- Takes the drive from a mitre gear inside a robot's wrist to a toothed-belt pulley outside it, or back.
- Zero is the wrist's side face; outward is positive.
- Mitre gear: bore 10, from -40 to -20 mm, with a 0.5 mm shim behind it. Its teeth have a spiral angle of 35 degrees, and bear at a radius of 20 mm, at -38 mm.
- Ball bearings 10 x 22 x 6 at -19.5 to -13.5 and 12 to 18 mm. Both slide into a housing, so they must be tight on this part.
- Lip seal for a 12 mm shaft at 5 to 10 mm: grease inside, dry outside.
- Pulley: bore 10, from 18 to 33 mm.
- Gear and pulley take 3 x 3 x 10 keys, centred at -27 and 26.5 mm. Over the same spots, a quarter turn from the key, an M4 set screw in each hub holds it along the shaft.
- 4.4 N m at peak, reversing, with a belt pull of 230 N; up to 6,000 rpm.
- Three in each robot, so 2,400 a year.

The middle is 12 mm thick, from -13.5 to 12 mm. That one step serves three ends: it is the seal's land, and its two faces are the shoulders against which the bearings are pressed from either side.

Each journal is 10.01 mm over the 6 mm of its bearing. The ends beyond are 9.98 mm, so a bearing slides freely until its last 6 mm, and gear and pulley go on by hand. The shaft is 73 mm long and ends flush with both hubs.

The key seats are 1.8 mm deep. If only the 8.2 mm that is left counts, 4.4 N m gives 41 MPa in torsion. The belt adds 230 N x 11.5 mm = 2.6 N m of bending at the outer bearing, or 27 MPa. The gear bends the shaft more. Its teeth take 4.4 N m / 20 mm = 220 N along the pitch circle and, in one direction of drive, 178 N toward the axis and 40 N inward along it. At the inner bearing, 21.5 mm away, that is 220 N x 21.5 mm = 4.7 N m in one plane and 178 N x 21.5 mm + 40 N x 20 mm = 4.6 N m in the other, together 6.6 N m, or 67 MPa. At the end of the key seat nearer that bearing, 16 mm from the teeth, the other direction is worse, with 178 N outward along the axis and 40 N away from it: 220 N x 16 mm = 3.5 N m and 178 N x 20 mm + 40 N x 16 mm = 4.2 N m, together 5.5 N m, or 101 MPa on 8.2 mm. C45 withstands about 280 MPa of reversed bending, so it bears all this without hardening, even if the seat's end doubles the stress. The shaft is turned from bar, the seats are milled, and the journals and seal land ground.

The model, in FreeCAD:

```python
"""Cross shaft."""

import FreeCAD as App
import Part
from FreeCAD import Vector

WRIST_SIDE = 58
FIT = 0.02
JOURNAL = 0.01
MITRE_BACK = 38
MITRE_TOE = 18
SHIM = 0.5
MITRE_SEAT = MITRE_BACK + SHIM
KEY_W, KEY_L, KEY_SEAT = 3, 10, 1.8  # the size for a shaft of 10
PULLEY_W, PULLEY_BOSS = 13, 2
PULLEY_MID = PULLEY_BOSS + PULLEY_W / 2
MITRE_KEY = 31  # key and set screw, from the apex of the gear's cone, which lies WRIST_SIDE inside the wrist's side face
SEALS = {1: (60, 80, 8), 2: (40, 62, 7), 3: (30, 47, 7), 5: (50, 65, 7), "bend shaft": (22, 30, 4), "twist shaft": (10, 17, 3), "cross shaft": (12, 19, 5)}


def turned(outside, inside=()):
    """Revolves a profile about Z. Both lists are (radius, z), from the low end up."""
    inside = list(inside) or [(0, outside[0][1]), (0, outside[-1][1])]
    points = [Vector(r, 0, z) for r, z in [*outside, *inside[::-1]]]
    half = Part.Face(Part.makePolygon(points + points[:1]))
    return half.revolve(Vector(0, 0, 0), Vector(0, 0, 1), 360)


def stepped(z, *steps, lead=0.5):
    """A profile from z up through steps (diameter, top), with a lead-in at both ends; lead is negative in a bore."""
    points = []
    for d, top in steps:
        points += [(d / 2, z), (d / 2, top)]
        z = top
    (r0, z0), (r1, z1), c = points[0], points[-1], abs(lead)
    return [*([(r0 - lead, z0), (r0, z0 + c)] if r0 else points[:1]), *points[1:-1], *([(r1, z1 - c), (r1 - lead, z1)] if r1 else points[-1:])]


def stadium(length, width, z0, z1, at=App.Placement()):
    """A round-ended bar along X."""
    r = width / 2
    x = length / 2 - r
    outline = Part.Wire([
        Part.LineSegment(Vector(-x, -r, z0), Vector(x, -r, z0)).toShape(),
        Part.Arc(Vector(x, -r, z0), Vector(x + r, 0, z0), Vector(x, r, z0)).toShape(),
        Part.LineSegment(Vector(x, r, z0), Vector(-x, r, z0)).toShape(),
        Part.Arc(Vector(-x, r, z0), Vector(-x - r, 0, z0), Vector(-x, -r, z0)).toShape(),
    ])
    bar = Part.Face(outline).extrude(Vector(0, 0, z1 - z0))
    return bar.transformed(at.toMatrix())


def key_place(d, z):
    """The floor of a key's seat on the +X side of a shaft."""
    return App.Placement(Vector(d / 2 - KEY_SEAT, 0, z), App.Rotation(Vector(0, 0, 1), Vector(0, -1, 0), Vector(1, 0, 0)))


def keyseat(d, z):
    return stadium(KEY_L, KEY_W, 0, 3, key_place(d, z))


QUILL_TOP = 18
QUILL_SEATS = (MITRE_SEAT - WRIST_SIDE, QUILL_TOP - 6)  # undersides of its two bearings
CROSS_KEYS = (MITRE_KEY - WRIST_SIDE, QUILL_TOP + PULLEY_MID)
CROSS_SHAPE = ([*stepped(MITRE_TOE - WRIST_SIDE, (10 - FIT, QUILL_SEATS[0]), (10 + JOURNAL, QUILL_SEATS[0] + 6), (SEALS["cross shaft"][0], QUILL_SEATS[1]), lead=0.3),
                (5 + JOURNAL / 2, QUILL_SEATS[1]), *stepped(0, (10 + JOURNAL, QUILL_TOP), (10 - FIT, QUILL_TOP + PULLEY_BOSS + PULLEY_W))[2:]],)


def make_cross_shaft():
    shaft = turned(*CROSS_SHAPE)
    return shaft.cut([keyseat(10, z) for z in CROSS_KEYS])


result = make_cross_shaft()
Part.show(result)
```
